- Centre of a table fan's rear wire guard; it joins the wires and mounts them on the motor's front cover.
- 120 wires, 1.6 mm thick, lie radially on its front face and are welded there. Their inner ends are 50 mm from the axis.
- The cover behind is flat out to 53 mm radius. It has a collar 37 mm across and 2.8 mm high, and two pegs, 5 mm across and 2.5 mm high, at top and bottom on an 80 mm circle.
- On the same circle are twelve 8 mm air holes, the first 15 degrees from horizontal. They cool the motor and must stay open.
- A nut with a 62 mm flange clamps the plate from the front.
- A 50 N push on the guard's rim, 214 mm out, tips the plate with 10.7 N m.
- White finish to match the guard; 100,000 a year.

The wires must be resistance welded, so this is a steel part: a DC01 disc, 1.5 mm thick, pierced and blanked in one stroke. It is powder coated with the guard after welding.

At 120 mm across it gives each wire 10 mm of overlap for its weld. The welds start at 50 mm radius, clear of the nut's flange and the air holes.

The 37.6 mm centre hole fits the cover's collar, with room for the coat. Two 5.8 mm holes take the pegs, which stop the guard from turning as the nut is tightened. Twelve 8 mm holes repeat the cover's vents. Between a peg hole and the next vent 3.5 mm of metal remains.

Under the rim load the plate leans on the cover's face at about 53 mm on one side and pulls on the nut's flange at 31 mm on the other. For a push toward the rear, moments about the point on the cover give 50 x (214 - 53) / (53 + 31) = 96 N at the nut's flange, and the cover's face takes 96 + 50 = 146 N. The sheet's bending there is to be tested on a welded guard.

The model, in CadQuery:

```python
"""Rear plate."""

import cadquery as cq

REGISTER_HOLE = 37.6
VENT_PCD = 80
VENT_D = 8
VENTS = 12
PEG_HOLE = 5.8
REAR_PLATE_D = 120
REAR_PLATE_T = 1.5

plate = (
    cq.Workplane("XY")
    .circle(REAR_PLATE_D / 2)
    .circle(REGISTER_HOLE / 2)
    .polarArray(VENT_PCD / 2, 180 / VENTS, 360, VENTS)
    .circle(VENT_D / 2)
    .polarArray(VENT_PCD / 2, 90, 360, 2)
    .circle(PEG_HOLE / 2)
    .extrude(REAR_PLATE_T)
)

result = plate
```
